The sealed ball bearing in a belt tensioner's pulley faces road spray and grit at its front, and needs a cover there. Distances run forwards from the bearing's front face.

- The cover stands still with the inner ring, which is 17 mm inside and 24.4 mm outside. The seal and the outer ring must stay clear of it.
- An M10 bolt with a 21 mm flange passes through the cover and clamps it to the inner ring with 20 kN.
- The pulley's hub turns round the cover. Its bore is 40 mm and reaches 9 mm forwards.
- Six stakes narrow that bore to 38.4 mm over the first 0.8 mm.
- Temperature: -40 to 120 °C.
- A year's supply is 100,000.

The cover lies in a bolted joint, so plastic would creep and loosen the bolt. I press it from 1 mm DC01 steel and zinc plate it.

The middle is flat to about 23 mm across, wider than the bolt's flange, with a 10.5 mm hole. From there the sheet slopes forwards by 1.2 mm, so its outer part clears the seal by that much and passes 0.4 mm in front of the stakes. At 37 mm across it leaves 1.5 mm to the turning hub: enough to run free, while most of the bearing's face is covered.

Where flange and inner ring overlap, the clamp presses the sheet with 20,000 / 119 = 168 MPa. That is near the yield of soft steel, so the loss of bolt tension has to be tried on samples.

CAD program (CadQuery, mm):

```python
"""Dust shield. Clamped on the inner ring and dished clear of the seal; z runs backwards from the bolt's flange, with the bearing's front face at z = 1."""

import math

import cadquery as cq

RING_D = 24.4
SHIELD_D, SHIELD_T, SHIELD_DISH = 37, 1, 1.2
BOLT_HOLE_D = 10.5

hole_d = BOLT_HOLE_D
d = SHIELD_D
bend = 2 * SHIELD_T  # inner radius at each bend

high, low = SHIELD_T, SHIELD_T - SHIELD_DISH  # upper face, inside and outside the dish
r_high, r_low = RING_D / 2, RING_D / 2 + 2 * SHIELD_DISH

# The corners of the two faces lie this far either side of the middle line's corners
slope = math.atan2(SHIELD_DISH, r_low - r_high)
mitre = SHIELD_T / 2 * math.tan(slope / 2)

shield = (
    cq.Workplane("XZ")
    .polyline([
        (hole_d / 2, high),
        (r_high + mitre, high),
        (r_low + mitre, low),
        (d / 2, low),
        (d / 2, low - SHIELD_T),
        (r_low - mitre, low - SHIELD_T),
        (r_high - mitre, high - SHIELD_T),
        (hole_d / 2, high - SHIELD_T),
    ])
    .close()
    .revolve(360, (0, 0, 0), (0, 1, 0))
)

# Inside of the bends, then the outside of each
nth_radius = cq.selectors.RadiusNthSelector
shield = shield.edges(nth_radius(1) + nth_radius(4)).fillet(bend)
shield = shield.faces(">Z").edges(nth_radius(1)).fillet(bend + SHIELD_T)
shield = shield.faces("<Z").edges(nth_radius(0)).fillet(bend + SHIELD_T)

result = shield
```
